The foot closes a throw-away gas cartridge and plugs it onto a valved base. Datum: centre of its underside, resting on the base.

- At x = -8 (inlet) and +8 (outlet): 9.8 mm noses, 9.3 high, with O-rings for a 10 H7 bore. Above each: retainer 9.54 x 1.5 from height 10.3, film 9.4 x 0.1, O-ring 5 x 1.5, frit 5.05 x 2. Pins reach 15.6. Each carries a 7 mm clip from 9.7 to 10.3, which the retainer holds down to keep the valve open.
- Dowel at y = -8: 5 mm, 28 high.
- Nut: presses down at height 4, outside 42.6 diameter, within a 46 bore.
- Shell: rim at 4, thread M33 x 1.5, then a bore narrowing from 28.3 at 18 to 28.1 at 27.5.
- Outlet gas returns down a central 7 mm glass tube that ends at 27 and holds a 4.8 mm porous plug.

At 15 bar the shell pulls with 940 N. Our lathes have no driven tools.

I turn the foot from 6061 bar, mill the sockets and drill the passages in a jig.

A 45 mm flange, 4 mm thick, gives the nut its ledge. Above the thread, a 27.9 mm spigot carries two 25 x 2 O-rings, squeezed by about 20% in the shell's bore.

Each socket steps inwards. The 10 mm bore takes the nose, and 9.5 mm takes the pressed retainer, which pinches the film against a shoulder at 11.9. An 8 mm gland, 1.2 mm high, squeezes the film's O-ring by 20%. A 5 mm recess grips the frit.

Inlet gas leaves by a straight 2 mm riser. The outlet passage slants at 33° from the tube's socket to the outlet recess. The drill reaches it through that 7.2 mm socket, so there is no outside hole to plug.

The top rises as a cone to 33.5 and gives the tube 6.5 mm of socket with its own O-ring. A 3.5 mm sump leaves a ledge under the porous plug. The dowel's hole, 5.5 mm wide and 28.3 deep, stays blind.

CAD program (OpenSCAD, mm):

```openscad
// Foot.

$fn = 96;

EDGE = 0.5;
LEAD_IN = 0.3;  // at close fits
VALVE_X = 8;
DOWEL_D = 5;
DOWEL_Y = -8;
DOWEL_PROUD = 28;  // pressed to this height: even in a socket it holds a wrongly turned foot above the pins
SOCKET_D = 10;
NOSE_H = 9.3;
// these O-rings are squeezed 20%
CORD = 1.5;
GLAND_H = 1.2;
GLAND_W = 2;
OVERTRAVEL = 0.4;
CLIP_Z = NOSE_H + OVERTRAVEL;
CLIP_T = 0.6;
FLANGE_D = 45;
FLANGE_H = 4;
FLANGE_BREAK = 0.2;
FOOT_THREAD_D = 33;
FOOT_THREAD_Z = 13;
FOOT_RELIEF_D = 30.8;
FOOT_RELIEF_W = 3;
SPIGOT_D = 27.9;
SPIGOT_Z = 17;
CONE_Z = 27.5;
CONE_TOP_D = 9;
FOOT_H = 33.5;
FOOT_RING_ZS = [21, 25];
FOOT_RING_D = 25;
FOOT_GLAND_W = 2.65;
SOCKET_H = CLIP_Z + CLIP_T;
RETAINER_D = 9.5;
RETAINER_H = 1.5;
FILM_T = 0.1;
FILM_RING_D = 5;
FILM_Z = SOCKET_H + RETAINER_H;
FILM_SHOULDER_Z = FILM_Z + FILM_T;  // the retainer is pressed home and pinches the film's rim here
FILM_GLAND_D = FILM_RING_D + 2 * CORD;
FILM_GLAND_Z = FILM_SHOULDER_Z + GLAND_H;
RECESS_D = 5;
RECESS_Z = 21;
RISER_D = 2;
KEY_HOLE_D = DOWEL_D + 0.5;
KEY_HOLE_H = DOWEL_PROUD + 0.3;
TUBE_SOCKET_D = 7.2;
TUBE_Z = 27;
TUBE_RING_Z = 31;
TUBE_LEAD_IN = 0.6;
SUMP_D = 3.5;  // leaves a ledge under the porous plug
SLANT_D = 2;
SLANT_X = 1.6;
SLANT_Z = 26.9;
SLANT_ANGLE = 33;
SLANT_L = 9.5;
TUBE_D = 7;
VALVES = [[-VALVE_X, 0], [VALVE_X, 0]];
eps = 0.01;

function drill_point(d) = d / 2 / tan(59);

// Depth of a 60 degree countersink that widens the radius by w.
function sink_depth(w) = w / tan(30);

// A solid of revolution about z, from [diameter, height] corners.
module turned(outline) {
    rotate_extrude()
        polygon([for (p = outline) [p[0] / 2, p[1]]]);
}

module ring(bore, d, z, h) {
    turned([[bore, z], [d, z], [d, z + h], [bore, z + h]]);
}

// A blind hole down from z = 0, with the drill's point.
module drilled(d, depth) {
    turned([[0, 0], [d, 0], [d, -depth], [0, -depth - drill_point(d)]]);
}

relief_z = FLANGE_H + FOOT_RELIEF_W;

module body() {
    turned([
        [0, 0], [FLANGE_D - 2 * EDGE, 0], [FLANGE_D, EDGE], [FLANGE_D, FLANGE_H - FLANGE_BREAK],
        [FLANGE_D - 2 * FLANGE_BREAK, FLANGE_H], [FOOT_RELIEF_D, FLANGE_H], [FOOT_RELIEF_D, relief_z],
        [FOOT_THREAD_D, relief_z], [FOOT_THREAD_D, FOOT_THREAD_Z], [SPIGOT_D, SPIGOT_Z], [SPIGOT_D, CONE_Z],
        [CONE_TOP_D, FOOT_H], [TUBE_SOCKET_D + 2 * TUBE_LEAD_IN, FOOT_H],
        [TUBE_SOCKET_D, FOOT_H - TUBE_LEAD_IN], [TUBE_SOCKET_D, TUBE_Z], [SUMP_D, TUBE_Z],
        [0, TUBE_Z - drill_point(SUMP_D)]
    ]);
}

module grooves() {
    for (z = FOOT_RING_ZS)
        ring(FOOT_RING_D, FLANGE_D, z - FOOT_GLAND_W / 2, FOOT_GLAND_W);
    ring(0, TUBE_D + 2 * GLAND_H, TUBE_RING_Z - GLAND_W / 2, GLAND_W);
}

module slant() {
    translate([SLANT_X, 0, SLANT_Z])
        rotate([0, -SLANT_ANGLE, 0])
            translate([0, 0, 1])
                drilled(SLANT_D, SLANT_L + 1);
}

// Socket, retainer seat, film gland and recess, bored from below.
module valve_bore() {
    turned([
        [0, -eps], [SOCKET_D + 2 * EDGE, -eps], [SOCKET_D + 2 * EDGE, 0],
        [SOCKET_D, sink_depth(EDGE)], [SOCKET_D, SOCKET_H],
        [RETAINER_D, SOCKET_H], [RETAINER_D, FILM_SHOULDER_Z],
        [FILM_GLAND_D, FILM_SHOULDER_Z], [FILM_GLAND_D, FILM_GLAND_Z],
        [RECESS_D + LEAD_IN, FILM_GLAND_Z], [RECESS_D, FILM_GLAND_Z + sink_depth(LEAD_IN / 2)],
        [RECESS_D, RECESS_Z], [0, RECESS_Z + drill_point(RECESS_D)]
    ]);
}

module key_hole() {
    turned([
        [0, -eps], [KEY_HOLE_D + 2 * EDGE, -eps], [KEY_HOLE_D + 2 * EDGE, 0],
        [KEY_HOLE_D, sink_depth(EDGE)], [KEY_HOLE_D, KEY_HOLE_H],
        [0, KEY_HOLE_H + drill_point(KEY_HOLE_D)]
    ]);
}

module foot() {
    difference() {
        body();
        grooves();
        slant();
        for (p = VALVES)
            translate(p) valve_bore();
        translate([VALVES[0][0], VALVES[0][1], -1])
            cylinder(d = RISER_D, h = FOOT_H + 2);
        translate([0, DOWEL_Y, 0])
            key_hole();
    }
}

foot();
```
